This is the upper shell of a robot's round sensor pod. Heights count from the pod's floor, on its upright axis. The shell stands on a light band, 314 mm outside and 3 mm thick, whose top is at 141 mm. There it squeezes a foam ring on a collar of 290 to 296 mm diameter. Four M4 rods pull it down from below, 135 mm from the axis, at 55° and 125° to each side of forward. Ahead, a window frame 68.8 mm wide and 8 mm deep, from 159.6 to 311.4 mm high, has its face 163 mm from the axis. An antenna reaches 298 mm high, 62 mm ahead. Behind the window, a sensor bracket 72 mm wide stands 126 mm ahead and 288 mm high; a lamp on it, 42 mm wide, reaches 304 mm high, from 100 to 152 mm ahead. On the back, 45° up, sits a stop switch for a 22.3 mm hole, struck by hand. Rain, snow and sun; IP65; 20 a year.

At 20 a year a mould for this shape would never pay, so the shell is laser sintered in PA12. Printed nylon is porous; gloss paint closes it for IP65.

Half a sphere of 157 mm radius with a 3 mm wall carries on the band's outline and sheds snow. It is too low for the antenna and the tall window, so a narrow hood runs forward from it, blended in with 14 mm. The window frame has 0.5 mm of play a side in the hood's mouth, 1 mm over the height. Sintered to about 0.3%, a mouth 152.8 mm high may come out 0.46 mm short, and a frame made the same way as much too tall, together 0.92 mm; a close fit with 0.1 mm a side would be 0.7 mm short of that, and the frame might not go in. The mouth is masked from the paint, which would eat up the rest of the play, and a gap-filling glue seals it.

At the foot, an inner flange presses the foam ring, and a lip 2 mm deep centres the light band. The lip has 0.6 mm of play across the band's 308 mm bore and may come out 0.9 mm too wide; the band is split at the back and springs open by the rest. Four lugs 12 mm high hold melted-in M4 inserts, so no screw breaks the outside. The stop switch gets a flat pad 40 mm across and 5 mm thick, as it is struck hard and needs a plane to seal on.

CAD program (build123d, mm):

```python
"""Pod dome."""

import math
from build123d import *

def polar(r, angle, about=(0, 0)):
    return about[0] + r * math.cos(math.radians(angle)), about[1] + r * math.sin(math.radians(angle))


POD_R = 157
POD_WALL = 3
BAND_Z = 125
BAND_H = 16
DOME_Z = 150
SPLIT_Z = BAND_Z + BAND_H
HOOD_X, HOOD_FRONT, HOOD_BACK, HOOD_BLEND = 163, (38, 156, 315, 9), (58, 156, 304, 40), 14  # half width, bottom, top, corner
SURROUND_L = 8
POST_ANGLES = (55, 125, 235, 305)  # from forward; here a key reaches the rods from below
POSTS = [polar(135, angle) for angle in POST_ANGLES]
POD_GASKET = (143, 151)
BUTTON_TILT, BUTTON_PAD, BUTTON_WALL, BUTTON_HOLE = 45, 40, 5, 22.3  # the stop button stands on the dome's back, 760 above the ground


def outline(corners):
    """A polygon; a third number at a corner is its radius."""
    with BuildSketch() as sketch:
        with BuildLine():
            Polyline(*[c[:2] for c in corners], close=True)
        make_face()
        for c in corners:
            if len(c) > 2:
                fillet(sketch.vertices().sort_by_distance((*c[:2], 0))[0], c[2])
    return sketch.sketch


def holes(places, d):
    with BuildSketch() as sketch:
        with Locations(*places):
            Circle(d / 2)
    return sketch.sketch


UP = (Align.CENTER, Align.CENTER, Align.MIN)
DOWN = (Align.CENTER, Align.CENTER, Align.MAX)
CUT = Mode.SUBTRACT


def ring(bore, outside, height):
    with BuildPart() as part:
        Cylinder(outside / 2, height, align=UP)
        Cylinder(bore / 2, height, align=UP, mode=CUT)
    return part.part


X = Vector(1, 0, 0)


def hood_section(x, inset=0):
    """Across the hood at x: round below, square with soft corners above."""
    half, low, high, corner = (a + (b - a) * x / HOOD_X for a, b in zip(HOOD_BACK, HOOD_FRONT))
    half, low, high, corner = half - inset, low + inset, high - inset, max(corner - inset, 2)
    return outline([(-half, low, half - 1), (half, low, half - 1), (half, high, corner), (-half, high, corner)])


def dome_body(inset, front):
    r = POD_R - inset
    with BuildPart() as dome:
        with BuildSketch(Plane.XZ.rotated((0, 0, 180))):
            with BuildLine():
                Polyline((0, DOME_Z + r), (0, 0), (r, 0), (r, DOME_Z))
                CenterArc((0, DOME_Z), r, 0, 90)
            make_face()
        drum = revolve(axis=Axis.Z)
        hood = loft([Plane.YZ.offset(x) * hood_section(x, inset) for x in (5, HOOD_X + 20)], ruled=True)
        if not inset:
            fillet(new_edges(drum, hood, combined=dome.part), HOOD_BLEND)
        split(bisect_by=Plane.YZ.offset(front), keep=Keep.BOTTOM)
    return dome.part


BUTTON_SEAT = Location((0, 0, DOME_Z), (0, -BUTTON_TILT, 90)) * Pos(0, 0, POD_R + 0.5)

inner = POD_R - POD_WALL
with BuildPart() as dome:
    add(dome_body(0, HOOD_X))
    fillet(dome.faces().sort_by(Axis.X)[-1].edges(), 2)
    split(bisect_by=Plane.XY.offset(SPLIT_Z))
    add(dome_body(POD_WALL, HOOD_X - SURROUND_L), mode=CUT)
    extrude(Plane.YZ.offset(HOOD_X) * hood_section(HOOD_X, POD_WALL + 0.1), SURROUND_L + 1, dir=-X, mode=CUT)  # the window frame has 0.5 of play a side here; keep free of paint
    with Locations((0, 0, SPLIT_Z)):  # flange for the gasket, and a lip inside the light band
        add(ring(2 * POD_GASKET[0], 2 * inner + 2, POD_WALL))
    with Locations((0, 0, SPLIT_Z - 2)):
        add(ring(2 * inner - 4.6, 2 * inner - 0.6, 2))
    with BuildSketch(Plane.XY.offset(SPLIT_Z)):  # lugs for the inserts
        with Locations(*[Location(polar(141, angle), angle) for angle in POST_ANGLES]):
            RectangleRounded(28, 14, 3)
    extrude(amount=12)
    extrude(Plane.XY.offset(SPLIT_Z) * holes(POSTS, 5), 10, mode=CUT)
    with Locations(BUTTON_SEAT):
        Cylinder(BUTTON_PAD / 2, BUTTON_WALL, align=DOWN)
        Cylinder(BUTTON_HOLE / 2, BUTTON_WALL, align=DOWN, mode=CUT)

result = dome.part
```
